Two identical jaws, one turned over, grip a hot 95 mm casting slug from above and below. Take the pivot as origin, with the jaw open: a 16 mm pin, 27 mm above the gripper's centreline, with 32.1 mm of width between its spacers. A 10 mm drive pin on the centreline moves from 28 to 53 mm behind the pivot to close the jaw. It sits in a rod tongue 8 mm thick on the mid-plane, and the other jaw needs the tongue's far side. Two hardened pads, 25.4 x 20 x 12.7 mm, each on one M5 screw, meet the slug. Their backs are centred 49 mm ahead and 37 up, facing down and 40° forward, and 146 ahead and 42 up, facing down and 30° back. The pin pushes the tail with up to 6.6 kN. There is spray. 800 a year.

The outline is flat and curved, so I flame-cut it from 31.75 mm plate and mill only what matters. Rolled plate can come over 1 mm too thick, and the spacers leave only 0.4 mm, so the faces round the pivot are milled down to 31.75 mm where they stand higher. 42CrMo4 is hardened against wear in slot and pivot, and nickel plating resists the spray.

The tail is milled away to 4.2 mm from the mid-plane. That leaves 11.7 mm on one side, clears the tongue by 0.2 mm, and lets the same part serve as the other jaw. The slot points at the pivot, because the drive pin's distance from it grows from 38.9 to 59.5 mm. It is 10.2 mm wide in a tail of 30, and the two 9.9 mm sides that it leaves are the most loaded. With the pin at the far end each bends with about 3,300 × 12 / (11.7 × 9.9² / 6) = 207 MPa, which hardened 42CrMo4 stands easily.

Each pad sits 1.5 mm deep against a ledge, so one screw holds it without letting it turn. Between the pads the edge is hollowed. The slug rests on the pads' inner edges, and clears the hollow by about 4.2 mm. The pivot bore is ground after hardening.

The model, in OpenSCAD:

```openscad
// Jaw.

$fn = 192;
eps = 0.01;

M5_PITCH = 0.8;
M5_TAP_DRILL = 4.2;

PIVOT_X = 394;
PIVOT_Z = 27;
PIVOT_D = 16;
JAW_T = 31.75;
JAW_STEP = 4.2;
SLOT_PIN = 10;
SLOT_PIN_X = PIVOT_X - 28;
SLOT_WAY = unit([SLOT_PIN_X - PIVOT_X, -PIVOT_Z]);
JAW_PADS = [[49, 37, 140], [146, 42, 210]];  // x, z, turn: hardened pads at root and tip hold the slug as in a vee
JAW_PAD_W = 20;
PAD_GRIP = 7;
PAD_SUNK = 1.5;  // the ledge beside its seat keeps a pad from turning
PAD_BOLT = 5;
PAD_BOLT_L = 16;
PAD_THREAD = ceil(PAD_BOLT_L - PAD_GRIP + 1.5 * M5_PITCH);
BORE_LEAD = 0.5;

function unit(v) = v / norm(v);

function polar(radius, angle, centre = [0, 0]) =
    [centre[0] + radius * cos(angle), centre[1] + radius * sin(angle)];

// The circles of a counter-clockwise polygon whose corners [u, v, radius] are rounded.
function corners(points) =
    let (n = len(points))
    [for (i = [0 : n - 1])
        let (
            p = points[i],
            before = points[(i + n - 1) % n],
            after = points[(i + 1) % n],
            back = unit([before[0] - p[0], before[1] - p[1]]),
            on = unit([after[0] - p[0], after[1] - p[1]]),
            turn = on[0] * back[1] - on[1] * back[0],
            centre = [p[0], p[1]] + (back + on) * (p[2] / abs(turn))
        )
        [centre[0], centre[1], sign(turn) * p[2]]];

// The points of a belt that runs counter-clockwise round circles [u, v, radius]; a negative radius is a hollow.
function outline(circles) =
    let (
        n = len(circles),
        normals = [for (i = [0 : n - 1])
            let (a = circles[i], b = circles[(i + 1) % n], du = b[0] - a[0], dv = b[1] - a[1])
            atan2(dv, du) - acos((a[2] - b[2]) / norm([du, dv]))]
    )
    [for (i = [0 : n - 1])
        let (
            c = circles[i],
            enter = normals[(i + n - 1) % n],
            change = normals[i] - enter,
            turn = change - 360 * floor(change / 360) - (c[2] < 0 ? 360 : 0),
            steps = max(1, ceil($fn * abs(turn) / 360))
        )
        for (k = [0 : steps]) polar(c[2], enter + turn * k / steps, c)];

function on_tail(along, across, radius) =
    [SLOT_WAY[0] * along - SLOT_WAY[1] * across,
     SLOT_WAY[1] * along + SLOT_WAY[0] * across,
     radius];

function on_pad(place, along, up, radius) =
    [place[0] + along * cos(place[2]) + up * sin(place[2]),
     place[1] - along * sin(place[2]) + up * cos(place[2]),
     radius];

JAW_SHAPE = corners([
    [-16, 46, 10],
    [-16, 6, 10],
    on_tail(76, -15, 8),
    on_tail(76, 15, 8),
    [14, -8, 16],
    on_pad(JAW_PADS[0], 18, PAD_SUNK, 10),
    on_pad(JAW_PADS[0], -25, PAD_SUNK, 14),
    on_pad(JAW_PADS[1], 23, PAD_SUNK, 14),
    on_pad(JAW_PADS[1], -22, PAD_SUNK, 3),
    [174, 50, 5],
    [130, 76, 30],
    [58, 74, 60]
]);

// An outline in x and z, extruded from a level towards -y.
module flat(level, circles, depth) {
    translate([0, level, 0])
        rotate([90, 0, 0])
            linear_extrude(height = depth)
                polygon(outline(circles));
}

module jaw_blank() {
    flat(JAW_T / 2, JAW_SHAPE, JAW_T);
}

module jaw_flats() {
    flat(JAW_STEP,
         [[0, 0, -16], on_tail(8, -30, 8), on_tail(80, -16, 8), on_tail(80, 16, 8), on_tail(-6, 30, 8)],
         JAW_T);
    flat(JAW_T / 2 + 0.2, [for (along = [37, 61]) on_tail(along, 0, SLOT_PIN / 2 + 0.1)], 12);
}

module pad_seat(place) {
    flat(JAW_PAD_W / 2,
         corners([for (p = [[-20, 0], [20, 0], [20, 16], [-20, 16]]) on_pad(place, p[0], p[1], 7)]),
         (JAW_T + JAW_PAD_W) / 2 + eps);
}

module jaw_bore() {
    depth = JAW_T + 0.2;
    translate([0, JAW_T / 2 + 0.2, 0])
        rotate([90, 0, 0]) {
            cylinder(d = PIVOT_D, h = depth + eps);
            translate([0, 0, depth - BORE_LEAD])
                cylinder(r1 = PIVOT_D / 2, r2 = PIVOT_D / 2 + BORE_LEAD + eps, h = BORE_LEAD + eps);
        }
}

// A tapped hole with its drill point, down from the floor of a pad's seat.
module jaw_hole(place) {
    r = M5_TAP_DRILL / 2;
    wide = PAD_BOLT / 2;
    depth = PAD_THREAD + 2 * M5_PITCH;
    translate([place[0], 0, place[1]])
        rotate([0, place[2], 0])
            rotate_extrude()
                polygon([
                    [0, eps],
                    [0, -depth - 0.6 * r],
                    [r, -depth],
                    [r, -PAD_THREAD],
                    [wide, -PAD_THREAD],
                    [wide, eps]
                ]);
}

difference() {
    jaw_blank();
    jaw_flats();
    jaw_bore();
    for (place = JAW_PADS) {
        pad_seat(place);
        jaw_hole(place);
    }
}
```
